In a sprung ankle, a steel rod on the leg comes down on the foot's aluminium base to stop the leg from leaning inward, and it needs something durable to land on. The rod is 6 mm across with a tip domed to 11 mm radius, and it must stop 2 mm above the base's top face, centred on a 6 mm hole through the 8 mm thick base. It presses with up to 105 N, rocks 20 degrees fore and aft while pressing, and lifts off and lands again at each step. Nothing may stand out below the base, where a sensor is bolted on. The place is dry and seldom greased. Two are made each year.

A domed steel tip that lands and rubs in one spot would dig into bare aluminium. I put phosphor bronze under it, which runs against steel with little or no grease. The tip will still press a small dent, but in a piece that can be pushed out from below and replaced. The dome reaches only 15.8 degrees from the rod's axis (sine 3/11), so in the last 4 degrees of the rock the rod stands on the dome's rim, about 1 mm off centre. Left sharp, that rim would score the bronze: it must be rounded to 0.5 mm before the rod is fitted.

The pad is a plain turned button. Its head is 2 mm thick, to meet the rod at the height asked for, and 12 across, twice the rod's diameter, so the tip lands well inside the edge. The stem is 6.025, a press fit in the 6 mm hole, and 6 long, so it ends 2 mm short of the base's underside.

Stem and shoulder are turned in one chucking, which squares the seat to the stem. The part is then turned round and the face finished. Chamfers of 0.5 lead the stem in and break the head's edge.

The model, in CadQuery:

```python
"""Stop pad."""

import cadquery as cq

LEAD_IN = 0.5
TIGHT = 0.025
SEAT_T = 2
STEM_D = 6
STEM_L = 6
PAD_D = 12

pad = (
    cq.Workplane("XY")
    .circle(PAD_D / 2)
    .extrude(SEAT_T)
    .faces(">Z")
    .edges()
    .chamfer(LEAD_IN)
)
stem = (
    cq.Workplane("XY")
    .circle((STEM_D + TIGHT) / 2)
    .extrude(-STEM_L)
    .faces("<Z")
    .edges()
    .chamfer(LEAD_IN)
)

result = pad.union(stem)
```
